Each side of a calf support has a straight member that is held in a 20 mm socket at the knee and guides a 16 mm slide for the ankle, 600 a year. All places are from the knee's axis: the socket's floor is at 8 and its 4 mm cross pin at 16.5; a pivot bracket is welded underneath at 110 and a driving arm at 283, where 52 N·m of bending enters; at 325 an M6 clamp screw enters from the outer side, through a threaded boss that is welded on there, and an M3 stop screw from the inner. The slide's inner end moves between 101 and 271, and it should slide freely after welding, keep at least 60 mm of engagement and survive disinfectant.

The member is a plain tube: 304, sawn to 335 mm, drilled, and polished after welding. It runs from the socket's floor at 8 to 343, so the slide keeps 72 mm of engagement when it is fully out.

The outside is 20 to fill the socket. The bore is 16.5, which gives the 16 mm slide 0.5 of clearance; it is reamed after welding, because the welds pull the wall in. That leaves a wall of 1.75 and a section modulus of 422 mm³, so 52 N·m gives about 123 MPa, below the yield of about 205.

There are only three drilled places: a 4 mm hole right through for the knee pin, and at 325 a 6.6 mm hole outside for the clamp screw and a hole inside that is tapped M3 for the stop screw, and drawn as a plain 3 mm hole. Both lie beyond the driving arm, where the bending is low.

The part in FreeCAD (millimetres):

```python
"""Calf tube. X runs from the knee toward the ankle, Z outward."""

import FreeCAD as App
import Part
from FreeCAD import Vector

SIDES = (-1, 1)  # inner, outer
TUBE_D = 20
TUBE_BORE = 16.5
SLIDE_STOP_D = 3
CALF_TUBE_END = 343
CALF_CLAMP_AT = 325
SOCKET_FLOOR = 8
PIN_AT = 16.5
PIN_D = 4


def straight_tube(x0, x1, d, wall):
    start = Vector(x0, 0, 0)
    along = Vector(1, 0, 0)
    outside = Part.makeCylinder(d / 2, x1 - x0, start, along)
    inside = Part.makeCylinder(d / 2 - wall, x1 - x0, start, along)
    return outside.cut(inside)


def bore(at, way, d, depth):
    return Part.makeCylinder(d / 2, depth, Vector(*at), Vector(*way))


CLEAR = {3: 3.4, 4: 4.5, 5: 5.5, 6: 6.6}

tube = straight_tube(SOCKET_FLOOR, CALF_TUBE_END, TUBE_D, (TUBE_D - TUBE_BORE) / 2)
tube = tube.cut(bore((PIN_AT, 0, -TUBE_D), (0, 0, 1), PIN_D, 2 * TUBE_D))
for s, d in zip(SIDES, (SLIDE_STOP_D, CLEAR[6])):
    tube = tube.cut(bore((CALF_CLAMP_AT, 0, 0), (0, 0, s), d, TUBE_D))

result = tube
Part.show(result)
```
